Two rollers share a 12 mm axle, one on each side of a 4 mm steel plate that hangs in a crane rail. This part fixes the axle square to the plate, in a 16.5 mm hole, and keeps the inner rings of the two 12 x 28 x 8 ball bearings 40 mm apart, centred on the plate's middle, without touching their outer rings. One roller alone may carry 520 N, about 26 mm from the plate's middle; the hall is dry to damp, and 1,000 pieces are needed a year.

A 4 mm plate is far too thin to hold an axle square, so the sleeve gives it 40 mm of bore. It is turned from S235 bar, which welds well to the plate.

The outside is 16 mm, small enough for its ends to touch only the bearings' inner rings. Those ends set the rollers' gauge. A collar of 20 x 2 mm rests on one face of the plate, so the sleeve centres itself for welding and the bead goes on the other face.

The bore is 12 mm, reamed after welding, because the heat draws it out of round. The wall is then 2 mm. One loaded roller bends the sleeve with 520 x 26.5 = 13.8 N m. On its section modulus of 275 mm³ that is 50 MPa, even without help from the axle.

CAD program (build123d, mm):

```python
"""Axle sleeve. Welded through the plate and reamed after that; its ends set the rollers' gauge."""

from build123d import *

SHEET = 4
ROLLER_BEARING = (12, 28, 8)  # 6001
SLEEVE_D, SLEEVE_HALF = 16, 20
SLEEVE_COLLAR = (20, 2)


def outline(points, plane=Plane.XY):
    """A closed sketch through corners (u, v) or (u, v, radius)."""
    with BuildSketch(plane) as sketch:
        Polygon(*[p[:2] for p in points], align=None)
        for p in points:
            if len(p) > 2:
                fillet(sketch.vertices().sort_by_distance((p[0], p[1], 0))[0], p[2])
    return sketch.sketch


def section(points):
    """The half section (radius, z) of a round piece."""
    return outline(points, Plane.XZ)


radius, bore, (collar_d, collar) = SLEEVE_D / 2, ROLLER_BEARING[0] / 2, SLEEVE_COLLAR
with BuildPart() as part:
    revolve(section([(bore + 0.4, -SLEEVE_HALF), (radius - 0.3, -SLEEVE_HALF), (radius, 0.3 - SLEEVE_HALF), (radius, -SHEET / 2 - collar),
                     (collar_d / 2, -SHEET / 2 - collar), (collar_d / 2, -SHEET / 2), (radius, -SHEET / 2), (radius, SLEEVE_HALF - 0.3),
                     (radius - 0.3, SLEEVE_HALF), (bore + 0.4, SLEEVE_HALF), (bore, SLEEVE_HALF - 0.4), (bore, 0.4 - SLEEVE_HALF)]))

result = part.part
```
